Eight magnets turn round the outside of a vacuum wall and pull an inner rotor after them. Your part carries them and closes their field from each to the next.

From its front face, in mm: the magnets are 30 long, 12 wide and 5 thick, flush with the front, evenly spaced, with their inner faces at radius 15.85. They are brittle. A barrel bored 50 surrounds the part, and a shoulder in it, 38.5 inside, stands at 31.2; the two may touch there.

The drive comes from a ring in front through two pins, 2 x 10, which enter by half their length. They sit at radius 23, at 22.5 and 202.5 degrees from the middle of a magnet.

Peak torque is 3 N m. It works in room air and is baked at 120 °C with everything on it. Make 300 a year.

Carrying the field is the main duty, so the yoke is plain S235 steel, which conducts it well; nickel plating keeps off rust. It is turned from tube, 49.8 mm outside to go freely into the barrel and 38.5 mm inside.

The magnet seats are 12.1 mm wide with flat floors at radius 20.85, which puts 5 mm magnets at 15.85. They run right through, so a keyway broach can cut them. Behind a seat's corners 3.2 mm of steel remains for the field, and 4 mm behind its middle.

The seat flanks carry the torque, about 3,000 / (8 x 19.5) = 19 N a magnet, so glue only has to keep the magnets down.

The length is 31 mm. The extra millimetre at the back means that the barrel's shoulder meets steel and never a magnet. The pin holes are 5.5 mm deep and lie between magnets; each pin takes 3,000 / (2 x 23) = 65 N.

CAD program (OpenSCAD, mm):

```openscad
// Yoke.

$fn = 192;

EDGE = 0.3;  // broken edges
LOOSE = 0.2;
POINT = 140;  // drill point
AIR_LIP = 38.5;  // the yoke's bore, the same as inside the barrel's shoulder
POLES = 8;
MAGNET_L = 30;
OUTER_W = 12;
OUTER_T = 5;
OUTER_FLOOR = 20.85;
SLOT_PLAY = 0.1;
YOKE_L = MAGNET_L + 1;  // longer at the back, so that the barrel cannot bear on the brittle magnets
// holes for the pins from the ring in front, which drive the yoke
DOWELS = 2;
DOWEL_D = 2;
DOWEL_L = 10;
DOWEL_R = 23;
DOWEL_ANGLE = 180 / POLES;
DOWEL_DEEP = DOWEL_L / 2 + 0.5;
YOKE_D = 50;
TOP_EDGE = 0.5;

eps = 0.01;

module half_section() {
    r = (YOKE_D - LOOSE) / 2;
    polygon([
        [AIR_LIP / 2, 0],
        [r - EDGE, 0],
        [r, EDGE],
        [r, YOKE_L - TOP_EDGE],
        [r - TOP_EDGE, YOKE_L],
        [AIR_LIP / 2, YOKE_L]
    ]);
}

// A blind hole with its point, from z = 0 along +z.
module drilled(d, depth) {
    rotate_extrude()
        polygon([
            [0, -eps],
            [d / 2, -eps],
            [d / 2, depth],
            [0, depth + d / 2 / tan(POINT / 2)]
        ]);
}

difference() {
    rotate_extrude() half_section();

    for (i = [0 : POLES - 1])
        rotate([0, 0, i * 360 / POLES])
            translate([OUTER_FLOOR - OUTER_T, -(OUTER_W + SLOT_PLAY) / 2, -eps])
                cube([OUTER_T, OUTER_W + SLOT_PLAY, YOKE_L + 2 * eps]);

    for (i = [0 : DOWELS - 1])
        rotate([0, 0, DOWEL_ANGLE + i * 360 / DOWELS])
            translate([DOWEL_R, 0, 0])
                drilled(DOWEL_D, DOWEL_DEEP);
}
```
